Six of these posts hold a drone's top plate above the plate that carries its electronics.

- The plates' facing sides are 23 mm apart.
- Each end is held by an M3 screw through a 3.2 mm hole. The screws reach 5.5 to 6 mm into the post and pull with up to 800 N.
- Two posts also carry an elastic mount, whose sleeves are made for a round 5 mm post.
- Insulated motor leads bend round the other four.
- The battery on the top plate presses down with 65 N in all at full thrust.
- Outdoor use.

We need 12,000 a year.

The elastic mount asks for a round 5 mm post, and a round post is also kind to the leads. I turn it from 6061-T6 bar and anodise it.

Length is the size that matters, since it sets the plates apart: 23 mm between the end faces. Each end has an M3 thread 7 mm deep in a 9.5 mm hole, so a 6 mm screw never bottoms. The two holes leave 4 mm of solid metal between them.

The end face is the most heavily loaded place. Inside its 0.2 mm edge chamfer and outside the plate's hole it bears on 8.6 mm², so 800 N gives 93 MPa, well under the alloy's yield of about 240 MPa. The battery's 65 N, shared among the posts, adds little.

The model, in CadQuery:

```python
"""Column."""

import math
import cadquery as cq

COLUMN_D, COLUMN_L, COLUMN_EDGE = 5, 23, 0.2
COLUMN_THREAD, COLUMN_DRILL = 7, 9.5  # depths at each end
M3_CORE = 2.5


def drill_point(d):
    return d / 2 / math.tan(math.radians(59))


length = COLUMN_L

r, core = COLUMN_D / 2, M3_CORE / 2
end = [
    (0, COLUMN_DRILL),
    (core, COLUMN_DRILL - drill_point(M3_CORE)),
    (core, COLUMN_THREAD),
    (1.5, COLUMN_THREAD),
    (1.5, 0),
    (r - COLUMN_EDGE, 0),
    (r, COLUMN_EDGE),
]
post = (
    cq.Workplane("XZ")
    .polyline(end + [(x, length - z) for x, z in reversed(end)])
    .close()
    .revolve(360, (0, 0), (0, 1))
)

result = post
```
